Leads leave a scanner's bulkhead through a grommet and run along the top of a beam to an energy chain, and they need a cover that people can't undo from the sample side. Take the grommet's centre as datum, in the bulkhead's front face: the beam's top lies 15 mm below it and reaches 68 mm forward, the chain (38 wide, 24 high) ends 35 mm to the left, and a side window stands 173 mm to the right. The bulkhead has 4.5 mm holes at 117 and 153 mm to the right, 3 mm up. A moving carriage passes 83 mm ahead and, higher up, 100 mm above. It carries no load but a stray hand; 40 a year.

Two sides are enough, since the beam is the floor and the bulkhead the back. I bend the cover from 1.5 mm steel, 185 mm long, and powder coat it.

The top is 34 mm above the beam and 68 mm deep, so the front flange comes down flush with the beam's front edge and meets its top. That is 15 mm clear of the carriage. The rear flange is only 70 mm long, at the right-hand end, so it stays away from the grommet. It holds two self-clinching M4 nuts, and the screws come from behind the bulkhead, out of reach from the sample side. The left end stays open toward the chain and stops 20 mm short of it, where the leads go in.

CAD program (OpenSCAD, mm):

```openscad
/* Cable duct. Covers the leads between the bulkhead's grommet and the chain.
Drawn in the scanner's coordinates, X right, Y back, Z up: the grommet's centre, in the bulkhead's front face, is at (85, 445, 464). */

$fn = 96;

FRONT = -1;
BACK = 1;
CLINCH_HOLE = 5.4;
WALL_T = 3;
SKIN_T = 1.5;
BULKHEAD_Y = 445;
BULKHEAD_BACK = BULKHEAD_Y + WALL_T;
WIDE_HALF = 106;
WIDE_HIGH = 68;
BEAM_Z = 343;
CHAIN_LOW = BEAM_Z + WIDE_HALF;
DUCT_X = [70, 255];
DUCT_HIGH = 34;
DUCT_REAR_FROM = 185;
DUCT_REAR = 28;
DUCT_SCREWS = [for (x = [202, 238]) [x, BULKHEAD_BACK, 467]];

// From the outside corner to the start of the bend; inside radii equal the thickness.
setback = 2 * SKIN_T;

top = CHAIN_LOW + DUCT_HIGH;
y0 = BULKHEAD_Y - WIDE_HIGH + setback;
y1 = BULKHEAD_Y - setback;


// Holes along Y through a sheet at or just behind the points.
module pierce(points, d, reach = 8) {
    for (p = points)
        translate(p + [0, reach, 0])
            rotate([90, 0, 0])
                cylinder(d = d, h = 2 * reach);
}

function arc(r, from, to, steps = $fn / 4) =
    [for (i = [0 : steps])
        let (a = from + (to - from) * i / steps)
        [r * cos(a), r * sin(a) - setback]];

// Bends a flange down from the sheet's edge at y, spanning xs. out is FRONT or BACK.
// height counts from the outside corner; the profile laps into the sheet by t.
module flange(xs, y, out, t, height) {
    profile = concat(
        [[-t, 0]],
        arc(2 * t, 90, 0),
        [[2 * t, -height], [t, -height]],
        arc(t, 0, 90),
        [[-t, -t]]
    );
    translate([xs[0], y, top])
        rotate([90, 0, 90])
            linear_extrude(height = xs[1] - xs[0])
                polygon([for (p = profile) [out * p[0], p[1]]]);
}


difference() {
    union() {
        translate([DUCT_X[0], y0, top - SKIN_T])
            cube([DUCT_X[1] - DUCT_X[0], y1 - y0, SKIN_T]);
        flange(DUCT_X, y0, FRONT, SKIN_T, DUCT_HIGH);
        flange([DUCT_REAR_FROM, DUCT_X[1]], y1, BACK, SKIN_T, DUCT_REAR);
    }
    pierce(DUCT_SCREWS, CLINCH_HOLE);
}
```
